- The clear front part of a small aircraft's left wing tip, over its position light.
- Datum: leading edge of the wing's end section, which has a chord of 195 mm.
- It is glued to the flat end rib and meets an opaque tip cap 88 mm behind the datum. Outside faces must run on smoothly from the wing and into the cap.
- The lamp is 5 mm across and stands 8.6 mm out of the rib, 33 mm behind the leading edge. The section is 26 mm deep there.
- The light must show ahead and to the side.
- The tip may add up to 30 mm of span.
- Loads: air at 125 km/h, and knocks in a van.
- One an aircraft, 40 a year.

A clear shell with curvature in both directions, 40 a year and different from its right-hand twin, does not pay for a mould. It is printed in clear resin.

The outside starts as the wing's own section and closes in a rounded curve 25 mm further out, so there is no edge to catch in the van. The nose sweeps back as it goes outward, which lets light out ahead and to the side through one continuous surface.

The wall is 1.2 to 1.8 mm over most of its area, and up to 2 mm at the rear edge and 2.4 mm along the nose. That is stiff enough at this size and thin enough to stay clear. The inside is open toward the rib, and the 8.6 mm lamp stands free in it. The rear edge is cut square across the chord, with a 0.1 mm glue gap to the cap.

The model, in build123d:

```python
"""Left tip lens."""

import math
from functools import cache
from typing import NamedTuple
from build123d import *

BOND = 0.1  # glue gap between the lens and the tip cap behind it
TIP_CHORD = 195
TIP_LENGTH, TIP_WALL, LENS_SHARE = 25, 1.2, 0.45


def sin(angle):
    return math.sin(math.radians(angle))


def cos(angle):
    return math.cos(math.radians(angle))


def spline(points):
    return Edge.make_spline(list(points), parameters=list(range(len(points))))


def lines(*points):
    return [Edge.make_line(a, b) for a, b in zip(points, points[1:])]


class Side(NamedTuple):
    """One side of an airfoil, in shares of the chord: a round nose that runs out into a straight line at flat."""

    sign: int
    nose: float
    slope: float
    flat: float
    tail: float

    def height(self, u):
        return self.tail + self.slope * (1 - u) + max(1 - u / self.flat, 0) ** 2 * (self.nose * math.sqrt(u) - self.tail - self.slope)

    def rise(self, u):
        return (self.height(u + 1e-9) - self.height(u)) / 1e-9


WING_UPPER, WING_LOWER = Side(1, 0.19, 0.15, 0.72, 0.0045), Side(-1, 0.135, 0.058, 0.42, 0.0045)


@cache
def tip_body(wall):
    """The rounded wing tip, from y = 0 outward; with a wall, the room in it."""
    wires = []
    for angle in (0, 15, 30, 45, 60, 72, 82):
        y, full = (TIP_LENGTH - wall) * sin(angle) - bool(wall and not angle), cos(angle)
        nose, tail = -2 * wall - 34 * (1 - full), -TIP_CHORD + 16 * wall + 75 * (1 - full) ** 1.5
        shares = [(1 - cos(k * 15)) / 2 for k in range(13)]
        middle = [TIP_CHORD * (WING_UPPER.height(u) - WING_LOWER.height(u)) / 2 for u in shares]
        half = [(TIP_CHORD * (WING_UPPER.height(u) + WING_LOWER.height(u)) / 2) * (1 - wall / 11) * full + 0.3 * u for u in shares]
        upper, lower = ([Vector(nose + (tail - nose) * u, y, m + k * h) for u, m, h in zip(shares, middle, half)] for k in (1, -1))
        wires.append(Wire([spline(upper[::-1] + lower[1:]), *lines(lower[-1], upper[-1])]))
    return Solid.make_loft(wires)


keep = Keep.TOP
hand = 1

with BuildPart() as tip:
    add(tip_body(0))
    add(tip_body(TIP_WALL), mode=Mode.SUBTRACT)
    split(bisect_by=Plane.YZ.offset(-LENS_SHARE * TIP_CHORD + (BOND if keep == Keep.TOP else 0)), keep=keep)
    if hand < 0:
        mirror(about=Plane.XZ, mode=Mode.REPLACE)

result = tip.part
```
